Two heavy cables from the control cabinet plug into the back of our robot's base. This part closes the box there and carries the sockets.

Heights are from the floor, widths from the middle plane. The box's mouth is 164 mm wide and 102 high, centred at height 78. Six M5 threads surround it, at heights 20 and 136 and at −88, 18 and 88 across. A rubber gasket lies between. The box's outside is 200 wide and 144 high.

Each socket housing needs an opening of 35 × 66 and four M4 screws at 32 × 83; its levers are 57 wide. Inside goes a battery board of 76 × 62, with M3 standoffs at 68 × 54. Two M5 earth screws must make bare-metal contact. Plugs are pushed and pulled by hand. The shop is dusty, and we build 300 a year.

The plate is 194 × 130 mm, which overlaps the mouth by at least 14 mm all round for the gasket and its screws.

The sockets lie lengthwise, one above the other at heights 46 and 110. That pitch of 64 leaves 7 mm between their levers. They sit 36 mm to one side, and the battery board takes the other, on four 3.4 mm holes.

Thickness comes from the threads. Socket and earth screws go into the plate itself, since nuts behind it would be hard to hold. In 4 mm an M4 has nearly six turns and an M5 five. Mild steel gives sound threads and a good earth.

The outline, the two windows and the plain holes are laser-cut, and the ten threads are tapped afterwards. The powder coat is masked, so the earth terminals sit on bare steel.

The model, in CadQuery:

```python
"""Connector plate, drawn lying flat: x is the height from the floor, y runs across from the middle plane,
and z points out of the box, from 0 on the gasket's side."""

import cadquery as cq

CLEAR = {3: 3.4, 5: 5.5}
BASE_PARTING = 12
BOX_HALF = 100
BOX_TOP = 144
BOX_MOUTH = (164, 102, 78)  # width, height, middle
SOCKET_Y, POWER_SOCKET_Z, SIGNAL_SOCKET_Z = -36, 46, 110
BOARD_AT = (47, 71)
BOARD_HOLES = (68, 54)
PLATE_SHEET = 4


def grid(us, vs):
    return [(u, v) for u in us for v in vs]


PLATE_BOLTS = grid((20, 136), (-88, 18, 88))
SOCKETS = [(z, SOCKET_Y) for z in (POWER_SOCKET_Z, SIGNAL_SOCKET_Z)]
SOCKET_BOLTS = [(z + u, y + v) for z, y in SOCKETS for u, v in grid((-16, 16), (-41.5, 41.5))]
BOARD_POINTS = grid(*[(at - pitch / 2, at + pitch / 2) for at, pitch in zip(BOARD_AT[::-1], BOARD_HOLES)])
EARTH_BOLTS = [(BOX_MOUTH[2], -6), (BOX_MOUTH[2], -66)]

# size 10B bulkhead housings
openings = (
    cq.Workplane("XY")
    .pushPoints(SOCKETS)
    .rect(35, 66)
    .extrude(PLATE_SHEET)
    .edges("|Z")
    .fillet(3)
)

result = (
    cq.Workplane("XY")
    .center((BASE_PARTING + BOX_TOP) / 2, 0)
    .rect(BOX_TOP - BASE_PARTING - 2, 2 * (BOX_HALF - 3))
    .extrude(PLATE_SHEET)
    .edges("|Z")
    .fillet(5)
    .cut(openings)
    .faces(">Z")
    .workplane(origin=(0, 0, PLATE_SHEET))
    .pushPoints(PLATE_BOLTS)
    .hole(CLEAR[5])
    .pushPoints(BOARD_POINTS)
    .hole(CLEAR[3])
    .pushPoints(SOCKET_BOLTS)
    .hole(4)
    .pushPoints(EARTH_BOLTS)
    .hole(5)
)
```
